A satellite's solid rocket motor sits inside a thin metal tube. After its burn the case is hot, and later it is very cold. This piece slows the heat between the case and the tube wall.

Heights are from the outer face of the plate that closes the tube's end.
- Tube bore: 897 mm. Motor case: 766 mm across.
- A ring inside the tube begins at 830 mm.
- Hand holes in the tube reach up to 210 mm and must stay open. A flat blanket closes the space at 230 mm.
- Two upright rows of rivets, opposite each other, stand into the bore with heads 8.75 mm wide and 3 mm high.
- It must go in from the tube's end after the ring is in place.
- Vacuum; 10 g at launch, with its own weight to carry and half of the flat blanket's. That blanket weighs 0.44 kg and is bonded to the lower edges of both halves.
- Two a year, each covering half of the bore.

The liner has to lie against the wall, but the rivet heads would hold a full hoop off it. So I split it at the two rivet rows. Each half stops 6 mm short of the row's centre line, which leaves a 12 mm gap for heads 8.75 mm wide.

It is PET film, 0.5 mm thick, aluminised on the face toward the motor and laser cut flat. It takes its curve as it goes in, so it needs no forming tool. Whether it stands the case's heat after the burn is to be tested. The outer radius is 448.4 mm, 0.1 mm inside the bore for the bond.

The lower edge is at 230 mm, clear of the hand holes and level with the flat blanket. The upper edge is at 828 mm, 2 mm short of the ring. That makes each piece 598 mm high and about 1,397 mm long when flat. It has no holes, because nothing passes the tube between those heights.

The aluminised face is what slows the heat. In vacuum the heat crosses from the case by radiation. Plain PET takes in about 0.85 of what falls on it, and the tube's bare aluminium only about 0.1. With a case of emittance 0.85 and a plain film, the wall would get over six times more heat than with no liner at all. At an emittance of 0.05, the aluminised face lets through about half of what the bare wall would take.

The film insulates that face from the tube, so it has to be earthed. In each 12 mm gap, near the lower edge and clear of the rivet heads, a 10 mm strip of aluminium tape with conductive adhesive runs from one half's face over the bare tube to the other's. It goes on before the flat blanket.

The model, in CadQuery:

```python
"""Lower liner. One half, from one upright row of rivets to the other.
z = 0 is its lower edge, 230 above the outer face of the plate that closes the tube's end."""

import math
import cadquery as cq

FOIL = 0.5  # PET film, aluminised on the face toward the motor
GLUE = 0.1  # play of a bonded seat
TUBE_R = 450
TUBE_T = 1.5
LINERS, LINER_GAP = {"Lower liner": (230, 828), "Upper liner": (905, 1300)}, 12  # blankets between the motor and the tube: from and to


def rolled(r, t, height, sweep, seam):
    """A sheet rolled to a shell of outer radius r about z, from a seam toward +x."""
    gap = math.degrees(seam / r)
    return (
        cq.Workplane("XZ")
        .moveTo(r - t / 2, height / 2)
        .rect(t, height)
        .revolve(sweep - gap, (0, 0, 0), (0, 1, 0))
        .rotate((0, 0, 0), (0, 0, 1), gap / 2)
    )


INSIDE_TUBE = TUBE_R - TUBE_T - GLUE
name = "Lower liner"

low, high = LINERS[name]
result = rolled(INSIDE_TUBE, FOIL, high - low, 180, LINER_GAP)
```
